Needed: the bottom and side walls of a shallow office drawer for stationery, 8,000 a year (two per cabinet). Separate end walls, 75 mm high, close it at front and back.

Heights are from the underside, depths from the drawer's front end.

- Ball slides on both sides leave 350 mm between their faces. Each hooks into 11 mm square windows at depths of 79 and 352 mm, height 19 mm, in sheet of 1 mm at most.
- A locking catch is welded to the right side. It stands out 11.5 mm, and its upper face is at 74.5 mm. Above the slides there is otherwise 13 mm free on the left. On the right, a ramp is welded on below the catch, with its top at 56 mm, and stands out 11.5 mm too. The cabinet's lock bar has tabs that come within 2.9 mm of the right side, up to the height of the rim. Over the top drawer's right rim it also has a finger, whose lower edge is at 89 mm.
- The space is 431 mm long, of which rubber stops at the back take 2 mm, and 110 mm high.
- Load: 8 kg, spread.
- Hands reach in over the side walls all day.

One folded trough makes bottom and both sides without a seam. It is 0.8 mm DC01, laser cut and folded, with the ends spot welded in and the whole drawer powder coated.

The trough is 350 mm wide, which fills the space between the slides, and 429.2 mm long, which leaves the 2 mm for the stops. Spread over the bottom, 8 kg gives about 75 MPa across the 348 mm span, so the thin sheet is enough.

The rims are hemmed, because hands pass over them. The hems turn outward, so that the inside walls stay smooth and flat for the end walls. The rim is 81.2 mm high, and the hem's lower edge ends at 75 mm, half a millimetre above the catch. The hem stands out 1.6 mm, which leaves 1.3 mm to the lock bar's tabs, and the rim passes 7.8 mm below its finger.

Windows for the slides are cut in both sides at once, at the slide's own pitch of 273 mm. Left and right match, so one body serves both drawers.

The model, in FreeCAD:

```python
"""Box body."""

import math

import FreeCAD as App
import Part
from FreeCAD import Vector

T = 0.8
HEM = 5
PAN_D = 18
WIDTH, DEPTH = 900, 450
EDGE = 12
DIVIDER_X = 50
RIGHT = WIDTH / 2 - EDGE
BAY_W = RIGHT - DIVIDER_X - EDGE
BUMPER_H = 2
SLIDE_ROOM = 13
SLIDE_Y = 47
BODY_TABS = (50, 50 + 273)
BODY_WINDOW = 11
BODY_W, BODY_L = BAY_W - 2 * SLIDE_ROOM, DEPTH - T - BUMPER_H - PAN_D
BODY_H = (75, 75, 239)
SLIDE_RISE = (19, 19, 83)

i = 0
x, top = BODY_W / 2, BODY_H[i] + HEM


def line(a, b):
    return Part.LineSegment(Vector(a[0], 0, a[1]), Vector(b[0], 0, b[1])).toShape()


def arc(a, b, c):
    return Part.Arc(
        Vector(a[0], 0, a[1]), Vector(b[0], 0, b[1]), Vector(c[0], 0, c[1])
    ).toShape()


# Half of the folded sheet, from the middle of the floor to the hem
bend = math.sqrt(0.5) * T
profile = Part.Wire([
    line((0, 0), (x - 2 * T, 0)),
    arc((x - 2 * T, 0), (x - 2 * T + 2 * bend, 2 * T - 2 * bend), (x, 2 * T)),
    line((x, 2 * T), (x, top)),
    arc((x, top), (x + T / 2, top + T / 2), (x + T, top)),
    line((x + T, top), (x + T, top - HEM)),
    line((x + T, top - HEM), (x + 2 * T, top - HEM)),
    line((x + 2 * T, top - HEM), (x + 2 * T, top)),
    arc((x + 2 * T, top), (x + T / 2, top + 1.5 * T), (x - T, top)),
    line((x - T, top), (x - T, 2 * T)),
    arc((x - T, 2 * T), (x - 2 * T + bend, 2 * T - bend), (x - 2 * T, T)),
    line((x - 2 * T, T), (0, T)),
    line((0, T), (0, 0)),
])
half = Part.Face(profile).extrude(Vector(0, BODY_L, 0))

windows = []
for y in BODY_TABS:
    corner = Vector(
        -BODY_W,
        SLIDE_Y - PAN_D + y - BODY_WINDOW / 2,
        SLIDE_RISE[i] - BODY_WINDOW / 2,
    )
    window = Part.makeBox(2 * BODY_W, BODY_WINDOW, BODY_WINDOW, corner)
    long_edges = [e for e in window.Edges if e.BoundBox.XLength > BODY_W]
    windows.append(window.makeFillet(0.2, long_edges))

body = half.fuse(half.mirror(Vector(0, 0, 0), Vector(1, 0, 0))).removeSplitter()
result = body.cut(windows)
Part.show(result)
```
